Rain from the first row of panes, 8.9 m² at 0.03 l/s per m², falls through a 135 mm gap between two roof beams and has to be caught below it and led to both ends of the bay, on a roof that falls 7° to the rear. From the gap's middle, the bay's middle and the beams' undersides, each beam has six M5 threads in its underside, at ±107.5 mm across the gap and 900 mm apart, the inner two at ±450 mm; two outlet spouts, 116 mm wide and 80 mm high, start 78.5 mm downslope at ±2345 mm, with their undersides 103 mm down. Rafter flanges leave 5010 mm of length, closing plates at both ends included, and 300 a year are needed.

The catch is 8.9 × 0.03 = 0.27 l/s, about 0.13 l/s for each spout. As over a weir, that stands some 8 mm deep at the outlet, so the section has plenty in hand.

I fold a hat-shaped channel from 1.5 mm galvanised sheet, 180 mm wide and 103 mm deep. It reaches past the 135 mm gap by 22 mm on each side and catches drips from both beams. Flanges of 30 mm lie flat under the beams and take twelve screws. Their 9 mm holes let M5 screws find threads in two separately placed frames.

If both outlets block, the channel holds at most 90 litres, or 73 N a screw.

The roof's fall brings the water to the rear wall, so the two openings for the spouts are cut there, down through the lower fold. The 23 mm left above them keeps wall and flange whole. At 4990 mm, or 4993 mm with its two end plates of 1.5 mm, the channel leaves 8.5 mm at each end. Spouts and end plates are welded in before priming and powder coating.

The model, in build123d:

```python
"""Front gutter."""

from build123d import *

BAY = 5250
ROW_PITCH = 1685
SITE_HOLE = 9
GUTTER_R = 10
RAFTER_W = 240
CASSETTE_L = 1550
BEAM_W = 80
TRIM_SCREW_X = [(k - 2.5) * 900 for k in range(6)]
GUTTER_T, GUTTER_W, GUTTER_H, GUTTER_LIP = 1.5, 180, 103, 30
GUTTER_L = BAY - RAFTER_W - 20
GUTTER_SCREW_V = (ROW_PITCH - CASSETTE_L + BEAM_W) / 2
RUN_X = 280
RUN_W = 120
LAP_GAP = 0.5  # on each side, where a spout lies in the next gutter, for coats and sealant
FRONT_DEPTH, UPPER_DEPTH, MIDDLE_DEPTH, LOWER_DEPTH, BOX_DEPTH = (GUTTER_H + k * GUTTER_T for k in range(5))
SPIGOT_W, INLET_W = (RUN_W + s * 2 * (GUTTER_T + LAP_GAP) for s in (-1, 1))
SPIGOT_H = 80


def folded(plane, line, t, radius=None):
    """Section of folded sheet. line is one face, with sharp corners; the metal lies to its left. radius is one for all folds, or one for each."""
    radii, line = radius if isinstance(radius, tuple) else (radius or t,) * len(line), [Vector(p) for p in line]
    ways = [(b - a).normalized() for a, b in zip(line, line[1:])]
    lefts = [Vector(-way.Y, way.X) for way in ways]
    other = [p + (a + b) * (t / (1 + a.dot(b))) for p, a, b in zip(line, lefts[:1] + lefts, lefts + lefts[-1:])]
    with BuildSketch(plane) as section:
        Polygon(*line, *other[::-1], align=None)
        for k, (a, b, r) in enumerate(zip(ways, ways[1:], radii), 1):
            outside, inside = (line[k], other[k]) if a.cross(b).Z > 0 else (other[k], line[k])
            fillet(section.vertices().sort_by_distance(inside)[0], r)
            fillet(section.vertices().sort_by_distance(outside)[0], r + t)
    return section.sketch


def oblongs(plane, spots, width, height, radius=0):
    with BuildSketch(plane) as outline:
        with Locations(*spots):
            RectangleRounded(width, height, radius) if radius else Rectangle(width, height)
    return outline.sketch


def discs(plane, spots, d):
    with BuildSketch(plane) as outline:
        with Locations(*spots):
            Circle(d / 2)
    return outline.sketch


def pocket(outline, depth):
    """Cuts the outline into the piece that is being built, against its plane's normal."""
    extrude(outline, -depth, mode=Mode.SUBTRACT)


def drill(plane, spots, d, depth):
    pocket(discs(plane, spots, d), depth)


def top(z=0):
    """The plane at z that looks up; its axes are x and y."""
    return Plane.XY.offset(z)


def side(x=0):
    """The plane at x that looks to +x; its axes are y and z."""
    return Plane.YZ.offset(x)


CROSS_GUTTERS = {"Front gutter": (FRONT_DEPTH, [1]), "Middle gutter": (MIDDLE_DEPTH, [-1, 1])}


def cross_gutter(depth, open_sides):
    """A hat channel under the gap between two roof beams, notched for its spouts."""
    half = [(GUTTER_W / 2, -depth), (GUTTER_W / 2, -GUTTER_T), (GUTTER_W / 2 + GUTTER_LIP, -GUTTER_T)]
    with BuildPart() as gutter:
        extrude(folded(side(), [(-v, w) for v, w in half[::-1]] + half, GUTTER_T, GUTTER_R), GUTTER_L / 2, both=True)
        for wall in open_sides:
            notches = [(s * (BAY / 2 - RUN_X), wall * GUTTER_W / 2) for s in (-1, 1)]
            pocket(oblongs(top(SPIGOT_H - depth), notches, SPIGOT_W if wall > 0 else INLET_W, 2 * (GUTTER_R + GUTTER_T)), SPIGOT_H)
        drill(top(), [(x, s * GUTTER_SCREW_V) for x in TRIM_SCREW_X for s in (-1, 1)], SITE_HOLE, GUTTER_T)
    return gutter.part


result = cross_gutter(*CROSS_GUTTERS['Front gutter'])
```
